This is the lift carriage's main upright member, 1,540 mm wide; 40 a year. Positions are sideways from its middle, then height above the floor at lift zero. It may span heights 140 to 665.

- Guide blocks behind: ±595 at 237 and 585, M8 on 57 x 45. The far rail may be 2 mm off. Each pair loads it with 4.8 kN.
- At ±301.6: fixed 25 mm rod, 240.5; moving 20 mm rod, 311; adjustable 40 mm sleeve, 195, M5 on 37 square.
- Thirteen axle screws at 302, pitch 120.65, tightened from behind.
- Roller motor: 422, 433; M8 on 98 square, 22 mm shaft, height adjustable by ±15 mm.
- Cable grommets: 32 mm at -440, 195; 16 mm at -729 and -492, 450.
- Deck sensor: its hanger is welded under the top fold at 162 and reaches 114 mm forward of the sheet's back; its 5 mm lead crosses the sheet at 174, between 500 and 575.
- M5 clip screws: -400 and 40, 604; -660 and -545, 621.
- End plates, deck rail, drive shelf and lifting arms join it.

So many neighbours share one plane that a single sheet suits better than a frame. It is 5 mm S235, laser-cut and folded forward along both long edges, 49 mm at the bottom and 117 mm at the top, so the wide plate resists bending between its guide blocks. The top fold is the deeper one because it also carries the deck sensor's hanger.

Near block holes are round and set the position. The far ones are slots with 2 mm of play each way, so the second rail can't force the blocks. The motor has upright slots to tension its chain. The sleeves get 41 mm holes, 0.5 mm free all round, so each can be set to its rod.

Sixteen-millimetre holes let a driver reach the axle screws. The fixed rods' holes are reamed, and the threads tapped, after welding, since heat would move them. Two windows, 315 x 192 and 90 x 150 mm, take out about 3 kg. The smaller one also lets the deck sensor's lead through.

The part in build123d (millimetres):

```python
"""Back wall. Its x runs up from height 401, its y toward the far side, and its z forward from the back face."""

from collections import namedtuple
from math import dist
from build123d import *

SIDES = (-1, 1)  # near, far
CLEAR = {3: 3.4, 4: 4.5, 5: 5.5, 6: 6.6, 8: 9, 10: 11, 12: 13.5, 14: 15.5, 20: 21}  # ISO 273
Chain = namedtuple("Chain", "pitch roller inner plate height pin tooth")
CHAIN_08B = Chain(12.7, 8.5, 7.8, 1.6, 11.8, 4.4, 7.2)  # ISO 606
Motor = namedtuple("Motor", "nose gear_d gear_l body_d body_l cowl_d cowl_l shaft_d shaft_l key_l height feet bolt")
ROLLER_MOTOR = Motor(0, 130, 100, 132, 125, 140, 70, 22, 67, 28, 0, (98, 98), 8)  # flange-mounted
BLOCK_H = 36
BLOCK_BOLTS = (57, 45)
CLIP_FOOT = 16
TUBE = 90
MAST_Y = 640
POST_Y = MAST_Y - TUBE / 2
DECK_Y = 770
DECK_LOW = 145
WALL_TOP = 657
WALL_T, WALL_R, WALL_FLANGES = 5, 6, (49, 117)
WALL_BACK = -BLOCK_H
WALL_MID = (DECK_LOW + WALL_TOP) / 2
WALL_WINDOWS = [(-312, 494, 315, 192, 25), (198, 510, 90, 150, 12)]  # y, z, length, height, corner
BLOCK_ZS = (237, 585)
FRONT_RAIL_X = -750
BASKET_EYE_Z = 450
EYE_YS = (-740, -503)
BLOCK_FLOAT = 4  # the far guide blocks are set to their rail
GROMMET_Y, GROMMET_Z, GROMMET_D = -440, 195, 32
EYE_GROMMET_YS, EYE_GROMMET_D = [y + 11 for y in EYE_YS], 16
CLIP_YS, CLIP_Z, P_CLIP_YS, P_CLIP_Z = (-400, 40), 620, (-545, -660), 637
ROLLERS = 13
ROLLER_Z = 302
ROLLER_PITCH = 9.5 * CHAIN_08B.pitch
ROLLER_YS = [(k - ROLLERS // 2) * ROLLER_PITCH for k in range(ROLLERS)]
DRIVEN = 9  # the motor's chain lies on this roller and the next
ROLLER_MOTOR_AT = Vector(WALL_BACK, ROLLER_YS[DRIVEN] + ROLLER_PITCH / 2, 433)
ROD_Y = 2.5 * ROLLER_PITCH
Gear = namedtuple("Gear", "module teeth width bore")
DOUBLER = Gear(2, 26, 19.6, 14)
DOUBLER_R = DOUBLER.module * DOUBLER.teeth / 2
SLIDER_HOME = -166.5
BAR_HOME = -260
BAR = 40
BAR_LUG = (26, 50, 8)
Rod = namedtuple("Rod", "d module length front mesh screw")  # front end and point of mesh with the pusher at home
PUSH_ROD = Rod(20, 2, 655, BAR_HOME + BAR / 2 + BAR_LUG[2], SLIDER_HOME, 8)
GUIDE_ROD = Rod(25, 2, 720, FRONT_RAIL_X, SLIDER_HOME, 10)
PUSH_ROD_Z, DRIVE_ROD_Z, ROD_WAY = 311, 195, 28
DOUBLER_Z = PUSH_ROD_Z - PUSH_ROD.d / 2 + DOUBLER.module - DOUBLER_R
GUIDE_ROD_Z = DOUBLER_Z - DOUBLER_R + DOUBLER.module - GUIDE_ROD.d / 2
SLEEVE_D = 40
SLEEVE_BOLTS = 37
SLEEVE_SCREW, SLEEVE_FLOAT = 5, 1  # the sleeves are set to their rods
CORNERS = [(a, b) for b in SIDES for a in SIDES]


def four(a, b=None):
    return [(i * a / 2, j * (b or a) / 2) for i, j in CORNERS]


def outline(*points):
    with BuildSketch() as sketch:
        with BuildLine():
            Polyline(*points, close=True)
        make_face()
    return sketch.sketch


def corners_at(sketch, *points):
    return [v for v in sketch.vertices() if any(dist((v.X, v.Y), p) < 0.01 for p in points)]


def bent_section(width, t, r, legs):
    """Folded sheet in the XZ plane: a base on z = 0, with a leg of the given height (0 for none) at each edge."""
    edges = [[(s * width / 2, 0)] + ([(s * width / 2, h), (s * (width / 2 - t), h), (s * (width / 2 - t), t)] if h else [(s * width / 2, t)]) for s, h in zip(SIDES, legs)]
    with BuildSketch() as section:
        add(outline(*edges[1], *edges[0][::-1]))
        fillet(corners_at(section, *[e[0] for e in edges if len(e) > 2]), r + t)
        fillet(corners_at(section, *[e[3] for e in edges if len(e) > 2]), r)
    return Plane.XZ * section.sketch


BLOCK_SCREWS = [(s * POST_Y + y, z + dz) for s in SIDES for z in BLOCK_ZS for y, dz in four(*BLOCK_BOLTS)]
BLOCK_SLOTS = [(y, z) for y, z in BLOCK_SCREWS if y > 0]  # the far blocks' screws bear on washers
SLEEVE_SCREWS = [(s * ROD_Y + y, DRIVE_ROD_Z + z) for s in SIDES for y, z in four(SLEEVE_BOLTS)]
FLANGE_SCREWS = [(ROLLER_MOTOR_AT.Y + y, ROLLER_MOTOR_AT.Z + z) for y, z in four(*ROLLER_MOTOR.feet)]

holes = [(CLEAR[8], [(y, z) for y, z in BLOCK_SCREWS if y < 0]),  # HGW25CC blocks
         (SLEEVE_SCREW, SLEEVE_SCREWS),
         (16, [(y, ROLLER_Z) for y in ROLLER_YS]),  # a straight driver reaches the axle screws
         (ROD_WAY, [(s * ROD_Y, PUSH_ROD_Z) for s in SIDES]),
         (GUIDE_ROD.d, [(s * ROD_Y, GUIDE_ROD_Z) for s in SIDES]),
         (SLEEVE_D + SLEEVE_FLOAT, [(s * ROD_Y, DRIVE_ROD_Z) for s in SIDES]),
         (GROMMET_D, [(GROMMET_Y, GROMMET_Z)]),
         (EYE_GROMMET_D, [(y, BASKET_EYE_Z) for y in EYE_GROMMET_YS]),
         (5, [(y, z - CLIP_FOOT) for ys, z in ((CLIP_YS, CLIP_Z), (P_CLIP_YS, P_CLIP_Z)) for y in ys])]
with BuildPart() as wall:
    extrude(bent_section(WALL_TOP - DECK_LOW, WALL_T, WALL_R, WALL_FLANGES), DECK_Y, both=True)
    with BuildSketch():
        for y, z, length, h, r in WALL_WINDOWS:
            with Locations((z - WALL_MID, y)):
                RectangleRounded(h, length, r)
        for d, spots in holes:
            with Locations([(z - WALL_MID, y) for y, z in spots]):
                Circle(d / 2)
        with Locations([(z - WALL_MID, y) for y, z in BLOCK_SLOTS]):
            SlotCenterToCenter(BLOCK_FLOAT, CLEAR[8], rotation=90)
        with Locations([(z - WALL_MID, y) for y, z in FLANGE_SCREWS]):  # slots tension the roller drive chain
            SlotCenterToCenter(30, CLEAR[8])
        with Locations((ROLLER_MOTOR_AT.Z - WALL_MID, ROLLER_MOTOR_AT.Y)):
            SlotCenterToCenter(30, 34)
    extrude(amount=WALL_T, mode=Mode.SUBTRACT)

result = wall.part
```
